- A robot's turret needs a last stop that ends its swing in both directions. This part stands upright in the fixed base, 97 mm from the turning axis.
- Heights are from the floor of its socket. The socket is a 28 mm bore in cast iron, 52 mm deep.
- A steel dog under the turret, 15 mm thick along its path, sweeps over this spot. Its lower edge is at 116 mm and the turret's underside at 135 mm.
- The turret must swing freely to 170° each way from the side opposite the stop.
- Drive torque up to 720 N m must leave no lasting bend. A crash of 1,140 J may bend the part but not break it off.
- Closed, dusty room. 3,000 a year.

The stop must be strong against the drive and tough in a crash, so I turn it from 42CrMo4, bought tempered to 30 HRC, which bends before it breaks.

The body is 28 mm thick and 114 mm long, ground 0.04 mm over size to press into the socket. Above it a 16 mm neck runs to 133 mm, 2 mm under the turret. The neck sets the angle: 8 mm plus half the dog is 15.5 mm, so at 97 mm radius they meet 9.2° early, at 171°. A full 28 mm top would stop the turret at 167°.

The drive presses with 720 / 0.097 = 7.4 kN. At most 81 mm above the socket's mouth, that gives about 280 MPa at the root. The neck's foot, 19 mm below the tip, sees 350 MPa. Both are well under a yield near 750 MPa. In a crash the root yields at roughly 40 kN, and 1,140 J is used up in about 17° of swing. The pin is blackened against rust.

The model, in FreeCAD:

```python
"""Stop pin."""

import FreeCAD as App
import Part
from FreeCAD import Vector

LEAD_IN = 0.5
PRESS = 0.04
STOP_PIN_D = 28
STOP_PIN_SOCKET = 52
STOP_PIN = [(STOP_PIN_D + PRESS, STOP_PIN_SOCKET + 62), (16, STOP_PIN_SOCKET + 81)]

(body_d, shoulder), (nose_d, top) = STOP_PIN
body_r, nose_r = body_d / 2, nose_d / 2

# Half section (r, z), its outer corners chamfered
corners = [
    (0, 0),
    (body_r - LEAD_IN, 0),
    (body_r, LEAD_IN),
    (body_r, shoulder - LEAD_IN),
    (body_r - LEAD_IN, shoulder),
    (nose_r, shoulder),
    (nose_r, top - LEAD_IN),
    (nose_r - LEAD_IN, top),
    (0, top),
]
points = [Vector(r, 0, z) for r, z in corners]
profile = Part.Face(Part.makePolygon(points + [points[0]]))

result = profile.revolve(Vector(0, 0, 0), Vector(0, 0, 1), 360)
Part.show(result)
```
